A sweeper's roller chamber is closed in front by a curtain of 2 mm rubber, slit into fingers that drinks cans push up. The curtain hangs on the front of a 2 mm steel sheet, 300 mm wide. Wanted is the part that holds it there.

- Five M5 screws with lock nuts behind the sheet, 64 mm apart, the middle one on the machine's centre line.
- The sheet's lower lip is 11 mm below the screw line. Below the lip the rubber must swing freely, up to 75°.
- The rubber is 296 mm wide, and its top edge is 10 mm above the screw line.
- The front wheel, when steered, passes 17 mm ahead of the sheet. Rubber, holder and screw heads share that space.
- Wet grit, and blows from cans.
- The rubber is a wearing part, changed with hand tools.
- 200 a year.

Rubber tears at single screws, so the clamping has to be spread along its full width. A plain flat bar does that: 296 mm long, as wide as the rubber, and 20 mm high.

Its lower edge ends 1 mm above the sheet's lip, so the fingers bend below the clamped zone. The upper edge is flush with the rubber's.

I choose 3 mm steel. It has to press the rubber evenly over 64 mm between screws, and 2 mm would have only 30% of the stiffness. A folded strip would be stiffer still, but the wheel passes close. Rubber, strip and low button heads come to about 8 mm of the 17.

The five holes are 5.5 mm, and the ends reach 20 mm past the outer ones. Corners have a 3 mm radius. S235 is laser-cut and powder-coated on its own, since the strip comes off with every new curtain.

The part in build123d (millimetres):

```python
"""Front strip."""

import math
from build123d import *

CLEAR = {3: 3.4, 4: 4.5, 5: 5.5, 6: 6.6, 8: 9, 10: 11}
STRIP = (20, 3)
SKIRTS = {"front": (296, 256, 5), "corner": (88, 64, 3), "cheek": (46, 26, 2), "side": (286, 226, 3), "rear": (596, 536, 5)}  # clamp strip's length, span of its screws, screws


def sin(degrees):
    return math.sin(math.radians(degrees))


def tan(degrees):
    return math.tan(math.radians(degrees))


def shifted(corners, left, closed=True):
    """Corners (x, y[, radius]) with every side moved to its left; left may be a (before, after) pair for each corner."""
    out, count = [], len(corners)
    for k, corner in enumerate(corners):
        here = Vector(*corner[:2])
        before, after = here - Vector(*corners[k - 1][:2]), Vector(*corners[(k + 1) % count][:2]) - here
        if not closed:
            before, after = after if k == 0 else before, before if k == count - 1 else after
        u, v = before.normalized(), after.normalized()
        a, b = left[k] if isinstance(left, list) else (left, left)
        turn = u.cross(v).Z
        move = Vector(-u.Y, u.X) * a if abs(turn) < 1e-9 else (v * a - u * b) / turn
        radius = corner[2] - math.copysign(1, turn) * (a + b) / 2 if corner[2:] and corner[2] else 0
        out.append((here.X + move.X, here.Y + move.Y, max(radius, 0)))
    return out


def run(corners, closed=False):
    """Lines and arcs through corners (x, y[, radius])."""
    marks = []
    for k, corner in enumerate(corners):
        here = Vector(*corner[:2])
        if not (corner[2:] and corner[2]) or not closed and k in (0, len(corners) - 1):
            marks.append([here])
            continue
        u, v = (Vector(*corners[k - 1][:2]) - here).normalized(), (Vector(*corners[(k + 1) % len(corners)][:2]) - here).normalized()
        half = u.get_angle(v) / 2
        marks.append([here + u * (corner[2] / tan(half)), here + (u + v).normalized() * (corner[2] / sin(half) - corner[2]), here + v * (corner[2] / tan(half))])
    edges = []
    for k, mark in enumerate(marks):
        if mark[1:]:
            edges.append(Edge.make_three_point_arc(*mark))
        if (closed or k < len(marks) - 1) and (mark[-1] - marks[(k + 1) % len(marks)][0]).length > 1e-6:
            edges.append(Edge.make_line(mark[-1], marks[(k + 1) % len(marks)][0]))
    return edges


def outline(corners, inset=0):
    """A face inside rounded corners."""
    if sum(a[0] * b[1] - b[0] * a[1] for a, b in zip(corners, corners[1:] + corners[:1])) < 0:
        corners = corners[::-1]
    return Face(Wire(run(shifted(corners, inset), True)))


def rectangle(x0, x1, y0, y1, radius=0):
    return [(x0, y0, radius), (x1, y0, radius), (x1, y1, radius), (x0, y1, radius)]


def holes(points, d):
    """Round holes in the sketch in hand."""
    with Locations(*points):
        Circle(d / 2, mode=Mode.SUBTRACT)


def slab(face, thickness, *drilling):
    """A flat piece; each drilling is (points, diameter)."""
    with BuildPart() as plate:
        with BuildSketch():
            add(face)
            for points, d in drilling:
                holes(points, d)
        extrude(amount=thickness)
    return plate.part


SKIRT_HOLES = {kind: [(span * (k / (count - 1) - 0.5), 0) for k in range(count)] for kind, (_, span, count) in SKIRTS.items()}
kind = "front"

half = SKIRTS[kind][0] / 2

result = slab(outline(rectangle(-half, half, -STRIP[0] / 2, STRIP[0] / 2, 3)), STRIP[1], (SKIRT_HOLES[kind], CLEAR[5]))
```
